A toy robot's fist grips accessories by a peg. This is the front half of the right one, 100,000 a year. x is outward from the robot's middle, h above the floor, d forward of the seam.
- Accessory: up to 30 g, on a 9 mm square peg with 3 mm corners that passes from front to back at x 84, h 108.5.
- Back half: a socket for a 2 mm peg at x 93.2, h 110.
- Forearm: clamps the fist by a 2.6 mm screw at x 86, h 135.5, in a slot 11.2 mm wide and 2.3 deep on this side, which starts at x 86, h 125. Its arched lower edge is at about h 127 over the fist's middle.
- Load: 70 N sideways at the grip. A pull to front or back only turns the shoulder.
- It should look like a closed hand, thumb in front.

Since the forearm can clamp both halves at once, the fist needs no screw: a tongue 11 mm wide and 2.2 mm thick runs up to the forearm's screw, and one peg lines up the halves.

At the screw the pull makes 70 × 27 mm = 1.9 N·m. Both halves' tongues, 4.4 mm together and weakened by the 2.9 mm hole, then see about 22 MPa, which ABS bears.

The tongue's root needs more than the wall it stands on. The hollow cuts the tongue off at the hand's top wall, which is 1.3 mm thick. There the pull makes 70 × 18 mm = 1.26 N·m, or 0.63 for each half: 57 N up at one edge of the 11 mm tongue and down at the other. Over the 4 mm from there to the hand's side, that alone would bend a strip of wall some 6 mm deep with 57 × 4 / 2 = 114 N·mm, to about 68 MPa, and ABS yields at about 40. So two ribs, 0.9 mm thick at the seam and as deep as the hollow, tie the tongue's edges to the grip's wall. They meet the tongue 9.7 mm apart, so each takes 630 / 9.7 = 65 N. On the 0.9 × 2.2 mm where rib and tongue meet, that makes about 33 MPa, which ABS bears. The back half takes the other half of the pull, so its designer is asked for the same two ribs.

The grip is a square bore of 9.2 mm with 3 mm corners, inside its own wall of 1.4 mm. It is tightest at the seam and widens forward by 0.7° a side, so it draws from the mould and leads the peg in.

The hand is hollow. Its fingers step inward with depth to 12.8 mm, and the thumb lies across them up to 16.8 mm; both only get smaller forward, so there is no undercut. The thumb is hollowed too, or it would sink. Three short grooves part the knuckles.

The part in build123d (millimetres):

```python
"""Right fist front. It is drawn with x outward, y = h and z = d, then mirrored, so that outward is -x in the result."""

import math
from collections import namedtuple
from functools import cache
from build123d import *

WALL = 1.3
GAP = 0.2  # between mouldings that don't bear on each other
DRAFT = 1.0
PIN_DRAFT = 0.7  # in bores, on pegs and on seats
CORNER_R = 0.8  # inside, where two walls meet
LEAD_IN = 0.3
SKIRT = 2.5  # a skin runs on so far past its seam
HIGH = 48  # clear above every skin
LOCATOR_D, LOCATOR_BOSS = 2, 4  # of the pegs that locate two halves


def box(x0, x1, y0, y1, r=0):
    return [(x0, y0, r), (x1, y0, r), (x1, y1, r), (x0, y1, r)]


FRONT, BACK = OUTER, INNER = 0, 1
Thread = namedtuple("Thread", "d head head_h pilot clear boss")
SHELL_SCREW = Thread(2.6, 4.9, 2.16, 2.15, 2.9, 5.6)
WRIST_CUT = [(60, 88), (106.5, 88), (97.2, 123.5, 7), (87, 128, 16), (72, 124.2), (60, 122.5)]
GAUNTLET_SCREWS = [(89, 158.5), (86, 135.5)]
FIST = [(79, 93.8, 2.5), (97.3, 97.7, 2.5), (100.3, 113, 8), (98, 131), (73, 131), (75.5, 120.5), (70, 116, 3), (68, 108.5, 3), (71, 98, 2.5)]
FIST_STEPS = [(-SKIRT, 0.05), (5.7, -0.1), (6.5, -0.8), (10.6, -0.95), (12.8, -3)]  # depth, growth: the fingers step in
GRIP_AT, GRIP = (84, 108.5), 9.2  # takes the peg of a shield or blaster
THUMB = [(69.5, 109.8, 2), (83, 114.4, 6), (90.2, 116, 3), (88, 123.2, 3.5), (80, 122.6, 6), (68.5, 118.2, 3), (66, 113.6, 2)]
THUMB_STEPS = [(-SKIRT, 0.1), (14, -0.2), (16, -1.2), (16.8, -2.6)]
KNUCKLES = [[(94.4, 100.8), (90.2, 104)], [(79.6, 97.4), (81, 102.6)], [(73.4, 101), (78.2, 104.6)]]
THUMB_ROOM, FIST_PEG = ((71.5, 114.4), (85.5, 119), 4), (93.2, 110)
TONGUE_W, TONGUE_T = 11, 2.2  # by which the forearm clamps the fist
WRIST_TONGUE = (86, 125)
ARM_RIB = 0.9
FIST_RIBS = [((81, 125.5), (81, 113.5)), ((90.8, 125.5), (88.2, 112.5))]  # they tie the tongue's edges to the grip's wall


def outline(corners, grow=0.0, z=0.0):
    """The wire round corners (x, y, radius), listed anticlockwise, grown all round."""
    points = [Vector(c[0], c[1], z) for c in corners]
    arcs = []
    for k, (corner, p) in enumerate(zip(corners, points)):
        into, out = (p - points[k - 1]).normalized(), (points[(k + 1) % len(points)] - p).normalized()
        turn = math.atan2(into.cross(out).Z, into.dot(out))
        outward = Vector(into.Y + out.Y, -into.X - out.X).normalized()
        p += outward * (grow / math.cos(turn / 2))
        radius = max(corner[2] + math.copysign(1, turn) * grow, 0.3) if len(corner) > 2 and corner[2] else 0
        back = radius * math.tan(abs(turn) / 2)
        arcs.append((p - into * back, p - outward * math.copysign(radius / math.cos(turn / 2) - radius, turn), p + out * back))
    edges = []
    for (start, middle, end), following in zip(arcs, [*arcs[1:], arcs[0]]):
        if (end - start).length:
            edges.append(Edge.make_three_point_arc(start, middle, end))
        edges.append(Edge.make_line(end, following[0]))
    return Wire(edges)


def stack(corners, steps):
    """An outline lofted through steps (z, growth)."""
    return Solid.make_loft([outline(corners, grow, z) for z, grow in steps], ruled=True)


def prism(corners, z0=-2 * SKIRT, z1=HIGH, draft=DRAFT, grow=0.0, level=0.0):
    """An outline drawn from z0 to z1. It has its size at z = level, and narrows upward (widens, with a negative draft)."""
    return stack(corners, [(z, grow - (z - level) * math.tan(math.radians(draft))) for z in (z0, z1)])


def cone(at, d, z0, z1, draft=PIN_DRAFT):
    """A round boss or bore that is d across at z0, and narrows toward z1 (widens, with a negative draft)."""
    plane = Plane((at[0], at[1], z0), x_dir=(0.6, 0.8, 0), z_dir=(0, 0, z1 - z0))
    if not draft:
        return Solid.make_cylinder(d / 2, abs(z1 - z0), plane)
    return Solid.make_cone(d / 2, d / 2 - abs(z1 - z0) * math.tan(math.radians(draft)), abs(z1 - z0), plane)


def bar(a, b, width):
    """The outline of a strip from a to b, with round ends."""
    way = (Vector(b) - Vector(a)).normalized() * (width / 2)
    side = Vector(-way.Y, way.X)
    return [(p.X, p.Y, 0.45 * width) for p in (Vector(a) - way - side, Vector(b) + way - side, Vector(b) + way + side, Vector(a) - way + side)]


def funnel(at, d, z, way=1, lead=LEAD_IN):
    """The lead-in at the mouth of a hole that runs from z upward (downward, if way is -1)."""
    return cone(at, d + 2 * lead + GAP, z - way * GAP / 2, z + way * (lead + GAP), 45)


def cut(*tools):
    add(list(tools), mode=Mode.SUBTRACT)


def open_side(room, seam=0.0):
    """A room, with all that lies behind the seam."""
    middle = room.bounding_box().center()
    return room + Solid.make_box(220, 220, HIGH, Plane((middle.X - 110, middle.Y - 110, seam - HIGH)))


def rounded(room, chosen, radius=CORNER_R):
    """A room with the edges rounded whose bounds are chosen, so that the walls round it meet in a radius."""
    with BuildPart() as part:
        add(room)
        fillet([edge for edge in part.edges() if chosen(edge.bounding_box())], radius)
    return part.part


def locators(half, *places):
    """Stands pegs in a front half's room, and their sockets in a back half's."""
    posts = [cone(at, LOCATOR_BOSS, 0, HIGH, -0.6) for at in places]
    if half == FRONT:
        cut(*[post + cone(at, LOCATOR_D, 0, -2, 4) for post, at in zip(posts, places)])
    else:
        cut(*posts)
        add([cone(at, LOCATOR_D + 0.15, -1, 6) + funnel(at, LOCATOR_D + 0.15, 0) for at in places])


@cache
def moulded(outside, inside, *half):
    with BuildPart() as part:
        add(outside(*half))
        cut(inside(*half))
    return part.part


def tongue(root, screw):
    """A flat tongue that a screw clamps between two bosses."""
    add(prism(bar(root, screw, TONGUE_W), -SKIRT / 2, TONGUE_T, 0))
    cut(cone(screw, SHELL_SCREW.clear, -SKIRT, HIGH, 0))


def grip():
    (x, z), half = GRIP_AT, GRIP / 2
    return box(x - half, x + half, z - half, z + half, 3)


def fist_outside(half):
    top = FIST_STEPS[-1][0]
    with BuildPart() as part:
        add(stack(FIST, FIST_STEPS))
        cut(*[stack(bar(*line, 1.2), [(top - 0.6, -0.2), (top + 0.4, 0.5)]) for line in KNUCKLES])
        add(prism(WRIST_CUT, draft=PIN_DRAFT, grow=-GAP / 2), mode=Mode.INTERSECT)
        if half == FRONT:
            add(stack(THUMB, THUMB_STEPS))
        cut(prism(grip(), draft=-PIN_DRAFT))
        tongue(WRIST_TONGUE, GAUNTLET_SCREWS[1])
    return part.part


def fist_inside(half):
    depth = FIST_STEPS[-1][0] - WALL - GAP
    room = prism(FIST, -1, depth, 6, -WALL) & prism(WRIST_CUT, draft=PIN_DRAFT, grow=-GAP / 2 - WALL)
    with BuildPart() as part:
        add(open_side(rounded(room, lambda edge: edge.min.Z > depth - GAP)))
        if half == FRONT:
            add(prism(bar(*THUMB_ROOM), -1, THUMB_STEPS[-1][0] - WALL, level=10))
        cut(prism(grip(), 0, HIGH, -PIN_DRAFT, 1.4))
        cut(*[prism(bar(*ends, ARM_RIB), 0, HIGH, -PIN_DRAFT) for ends in FIST_RIBS])  # after the thumb's room, which would part them
        locators(half, FIST_PEG)
    return part.part


shape = moulded(fist_outside, fist_inside, FRONT)

with BuildPart() as part:
    add(shape)
    mirror(about=Plane.YZ, mode=Mode.REPLACE)

result = part.part
```
